Where an end cover of an AGV's hull meets a side panel, one bracket behind the seam must hold both, and the deck above them. It stands on an aluminium plate, and the deck's underside is 121 mm higher. Both 2 mm covers are fixed from outside by M5 screws, 10 mm to each side of the seam, at 27 and 99 mm above the plate. The deck takes two M3 screws from above, also 10 mm to each side of the seam and 11 mm in from the covers' inner face. In the plate are two M5 threads, 18 mm apart and 24 mm in from that face. Loads are the covers' weight and the push of a hand. The covers come off for service, so the threads must last. Twenty brackets are needed a year, for dry halls.

Six screws enter from outside where no hand can hold a nut, so the bracket must carry its own threads. I bend it from 2.5 mm DC01 steel as a channel: a foot on the plate, a web behind the covers and a lip under the deck. An M5 thread cut in 2.5 mm would have only three turns. The web therefore has four 6.4 mm holes for M5 clinch nuts, and the lip two 4.2 mm holes for M3 ones.

The width is 35 mm, which leaves 4.3 mm of steel outside the web's holes.

The lip stops 18.5 mm from the covers. The foot's screws stand at 24 mm, and their 8.5 mm heads begin at 19.75 mm, so screw and key drop straight past the lip. The foot runs on to 31 mm to give those heads a full seat.

The part in FreeCAD (millimetres):

```python
"""Upper side bracket."""

import FreeCAD as App
import Part
from FreeCAD import Vector

MID_Z, MID_T = 231, 15
DECK_Z = 367
MID_TOP = MID_Z + MID_T
SEAM_SCREW = 10
UPPER_SCREW_Z = (273, 345)
STEEL_T = 2.5
FOOT_L = 31
FOOT_SCREW = 24
LIP_L = 18.5
LIP_SCREW = 11
CLEAR = {3: 3.4, 4: 4.5, 5: 5.5, 6: 6.6, 8: 9, 10: 11}
CLINCH = {5: (6.4, 8.7, 2), 3: (4.2, 6.3, 1.5)}  # self-clinching nuts: shank, body and its height
UP = Vector(0, 0, 1)
DOWN = Vector(0, 0, -1)
FORE = Vector(0, -1, 0)
SIDES = (1, -1)

width = 35
high = DECK_Z - MID_TOP
screws = [(s * SEAM_SCREW, z - MID_TOP) for s in SIDES for z in UPPER_SCREW_Z]
foot = 18
lip = 3
lip_screws = (-SEAM_SCREW, SEAM_SCREW)


def holes(points, way, d, depth):
    """The cylinders of holes that enter at the points and run that way."""
    return [Part.makeCylinder(d / 2, depth, p, way) for p in points]


def bend_edges(shape, corners):
    """The edges across the sheet that run through the given (y, z) corners."""
    return [
        e for e in shape.Edges
        if e.BoundBox.XLength > width - 0.01
        and any(abs(e.CenterOfMass.y - y) < 0.01 and abs(e.CenterOfMass.z - z) < 0.01 for y, z in corners)
    ]


section = [
    (0, 0),
    (FOOT_L, 0),
    (FOOT_L, STEEL_T),
    (STEEL_T, STEEL_T),
    (STEEL_T, high - STEEL_T),
    (LIP_L, high - STEEL_T),
    (LIP_L, high),
    (0, high),
    (0, 0),
]
profile = Part.makePolygon([Vector(-width / 2, y, z) for y, z in section])
part = Part.Face(profile).extrude(Vector(width, 0, 0))

# square bends, inside and outside
part = part.makeFillet(STEEL_T, bend_edges(part, [(STEEL_T, STEEL_T), (STEEL_T, high - STEEL_T)]))
part = part.makeFillet(2 * STEEL_T, bend_edges(part, [(0, 0), (0, high)]))

foot_seats = [Vector(s * foot / 2, FOOT_SCREW, STEEL_T) for s in SIDES]
# The clinch nuts, on the inner side of the bracket's web and lip
web_nuts = [Vector(x, STEEL_T, z) for x, z in screws]
lip_nuts = [Vector(x, LIP_SCREW, high - STEEL_T) for x in lip_screws]

part = part.cut(
    holes(foot_seats, DOWN, CLEAR[5], STEEL_T)
    + holes(web_nuts, FORE, CLINCH[5][0], STEEL_T)
    + holes(lip_nuts, UP, CLINCH[lip][0], STEEL_T)
)

result = part
Part.show(result)
```
